Operators meet a driverless carrier at its control end. This part is the outer wall there, round both corners. 60 are needed a year, for indoor use.

Positions: x from the centreline, positive to the left as an operator faces the wall, depth d inward from the end face, z from the floor.

- Body outline 1,000 wide, corners cut 75 x 75. Side panels join at d 200. Top at z 310, edges with a 10 mm outside radius.
- Recess pans behind it: a screen's, 192 x 122 at x 0, z 218, and a switch panel's, 156 x 50 at x 302, z 244.
- Stop button: 22 mm thread at x -347, z 252.
- Laser scanner: 100 mm diameter, standing at x -424, d 94, up to z 348. The wall goes on from above, after it.
- Safety edge: M4 screws through the wall at x ±110 and ±330, z 47, and a 6 mm lead hole at x -60. The side safety edges: one M4 screw through each side at d 150, z 47.
- Frame: M5 at x ±150, d 102, z 308; M4 pairs 58 apart on each cut corner at z 42.
- Top covers, carried by the frame, reach down to z 310.6, with their end wall at d 75.

Five faces and a ledge could be several panels, but every joint would show where operators stand. I make it one piece of 2 mm DC01, laser-cut and folded. The ledge is bent first and the four 45° corners after it. The ledge's mitres are then welded and ground. Where they run down into the corner bends they gape up to 8 mm, and are filled there over a copper backing.

All bends have an 8 mm inside radius, for the 10 mm that the side panels show. The wall starts 30 mm above the floor.

The ledge runs 125 mm inward, 50 mm past the covers' end wall. The two M5 screws so lie hidden under the covers, and the joint is lapped against dust. At the scanner's corner it is 80 mm wide before a 104 mm hole takes all but a strip, 15 mm at its narrowest. The hole leaves 2 mm round the scanner, over which the skin is lowered.

Both recess openings match their pans, which are welded in behind. The stop button's hole is 22.3 mm.

The model, in build123d:

```python
"""Control end skin, drawn in its place on the vehicle: z = 0 is the floor, and y runs from the vehicle's middle to the end face at 1050, so y = 1050 - d."""

import math
from build123d import *

WIDTH = 1000
LENGTH = 2100
CLIP = 75
SKIRT_Z = 30
LEDGE_Z = 310
SKIN, SKIN_R = 2, 8  # sheet, and the inside radius of the skins
SEAM_Y, SEAM = 850, 0.6  # joint between side and end skin
END_FLANGE, SCANNER_FLANGE = 125, 80  # at the ends the ledge runs on under the covers
END_SCREWS = [(-150, 948), (150, 948)]
CORNER_SCREW_PITCH, CORNER_SCREW_Z = 58, 42
RECESS = 15
SCREEN_Z = 218
SCREEN_RECESS = (192, 122)
PANEL_X, PANEL_Z, PANEL_RECESS = 302, 244, (156, 50)
STOP_X = -347
STOP_Z = 252
STOP_D = 22
SCANNER_X = -424
SCANNER_Y = 956
SCANNER_D = 100
EDGE_Z = 47
EDGE_SCREWS = {"side": range(-900, 901, 360), "end": range(-330, 331, 220)}
EDGE_LEAD, LEAD_HOLE = {"side": 600, "end": 60}, 6  # where the contact strip's lead goes in
CLEAR = {3: 3.4, 4: 4.5, 5: 5.5, 6: 6.6, 8: 9, 10: 11, 12: 13.5}
SIDE_X, END_Y = WIDTH / 2, LENGTH / 2
OUTER_R = SKIN_R + SKIN
SHOULDER_Z = LEDGE_Z - SKIN
X, Y, Z = Vector(1, 0, 0), Vector(0, 1, 0), Vector(0, 0, 1)
UNDER = (Align.CENTER, Align.CENTER, Align.MAX)
CUT = Mode.SUBTRACT


def at(x, y, z, up=Z, along=None):
    """A place whose own z points up and whose own x points along; on a wall, its own y is upright."""
    up = Vector(up).normalized()
    return Location(Plane((x, y, z), x_dir=along or (X if abs(up.Z) > 0.9 else Z.cross(up)), z_dir=up))


def each(outer, inner):
    return [a * b for a in outer for b in inner]


def pair_of(dx, z=0):
    return [Pos(x * dx / 2, 0, z) for x in (-1, 1)]


def holes(places, d, depth):
    with Locations(*places):
        Cylinder(d / 2, depth, align=UNDER, mode=CUT)


def folded(line, t, r):
    """The section of a sheet t thick that lies to the left of line, bent at the inside radius r."""
    front = [Vector(*p) for p in line]
    ways = [(b - a).normalized() for a, b in zip(front, front[1:])]
    lefts = [Z.cross(w) for w in ways]
    shifts = [lefts[0], *((a + b) / (1 + a.dot(b)) for a, b in zip(lefts, lefts[1:])), lefts[-1]]
    back = [p + s * t for p, s in zip(front, shifts)]
    with BuildSketch() as section:
        Polygon(*front, *back[::-1], align=None)
        for k in range(1, len(front) - 1):
            to_left = ways[k - 1].cross(ways[k]).Z > 0
            fillet(section.vertices().sort_by_distance(front[k])[0], r + t * to_left)
            fillet(section.vertices().sort_by_distance(back[k])[0], r + t * (not to_left))
    return section.sketch


def quarter_bend(t, r):
    """The section of a right-angled bend about the origin."""
    with BuildSketch() as section:
        Circle(r + t)
        Circle(r, mode=CUT)
        Rectangle(r + t, r + t, align=(Align.MIN, Align.MIN), mode=Mode.INTERSECT)
    return section.sketch


def octagon(inset):
    """The outline of body and deck, so far inside; anticlockwise from the +x side."""
    x, y, c = SIDE_X - inset, END_Y - inset, CLIP - inset * (2 - math.sqrt(2))
    half = [(x, c - y), (x, y - c), (x - c, y), (c - x, y)]
    return half + [(-u, -v) for u, v in half]


def facets(inset):
    """The sides of that outline: kind, middle, outward direction and length."""
    corners = [Vector(*p) for p in octagon(inset)]
    return [(kind, (a + b) / 2, (b - a).normalized().cross(Z), (b - a).length) for kind, a, b in zip(("side", "corner", "end", "corner") * 2, corners, corners[1:] + corners[:1])]


def on_facets(kind, inset, z):
    return [at(middle.X, middle.Y, z, out) for k, middle, out, _ in facets(inset) if k == kind]


CORNER_SCREWS = each(on_facets("corner", 0, CORNER_SCREW_Z), pair_of(CORNER_SCREW_PITCH))
SCANNER_SPOT = Pos(SCANNER_X, SCANNER_Y) * Rot(0, 0, 135)
EDGE_SPOTS = {"side": at(-SIDE_X, 0, EDGE_Z, -X, Y), "end": at(0, END_Y, EDGE_Z, Y, -X)}
STOP_SPOT = at(STOP_X, END_Y, STOP_Z, Y)
SCREEN_SPOT, PANEL_SPOT = at(0, END_Y - RECESS, SCREEN_Z, Y), at(PANEL_X, END_Y - RECESS, PANEL_Z, Y)


def lifted(places, z):
    return [p * Pos(0, 0, z) for p in places]


def edge_holes(kind, depth):
    """Through the skirt, for the screws and the lead of a safety edge."""
    holes([EDGE_SPOTS[kind] * Pos(u, 0) for u in EDGE_SCREWS[kind]], CLEAR[4], depth)
    holes([EDGE_SPOTS[kind] * Pos(EDGE_LEAD[kind], 0)], LEAD_HOLE, depth)


def end_skin():
    """End wall, two corners and two returns, each with its share of the ledge folded in; the mitres are welded and ground."""
    # the mitres are drawn open, as they leave the brake
    def line(inset):
        corners = octagon(inset)
        return [Vector(*p) for p in ((SIDE_X - inset, SEAM_Y), *corners[1:5], (inset - SIDE_X, SEAM_Y))]

    outer = line(OUTER_R)
    with BuildPart() as skin:
        extrude(Plane.XY.offset(SKIRT_Z) * folded(line(0), SKIN, SKIN_R), LEDGE_Z - OUTER_R - SKIRT_Z)
        for k in range(5):
            inner = line(SCANNER_FLANGE if k == 3 else END_FLANGE)
            way = (outer[k + 1] - outer[k]).normalized()
            start, stop = way * (SEAM / 2) * (k > 0), way * (SEAM / 2) * (k < 4)
            a, b = outer[k] + start, outer[k + 1] - stop
            extrude(Plane(b + Z * (LEDGE_Z - OUTER_R), x_dir=way.cross(Z), z_dir=-way) * quarter_bend(SKIN, SKIN_R), (b - a).length, dir=-way)
            with BuildSketch(Plane.XY.offset(SHOULDER_Z)):
                Polygon(a, b, inner[k + 1] - stop, inner[k] + start, align=None)
            extrude(amount=SKIN)
        holes(lifted([SCANNER_SPOT], LEDGE_Z), SCANNER_D + 4, SKIN)
        edge_holes("end", SKIN)
        holes([at(x, EDGE_SCREWS["side"][-1], EDGE_Z, X * x) for x in (-SIDE_X, SIDE_X)], CLEAR[4], SKIN)
        holes(CORNER_SCREWS[:4], CLEAR[4], SKIN)
        holes([Pos(*p, LEDGE_Z) for p in END_SCREWS], CLEAR[5], SKIN)
        holes([STOP_SPOT], STOP_D + 0.3, SKIN)
    return skin.part


with BuildPart() as skin:
    add(end_skin())
    for spot, size in ((SCREEN_SPOT, SCREEN_RECESS), (PANEL_SPOT, PANEL_RECESS)):
        with BuildSketch(Plane(spot).offset(RECESS)):
            RectangleRounded(*size, 1)
        extrude(amount=-SKIN, mode=CUT)

result = skin.part
```
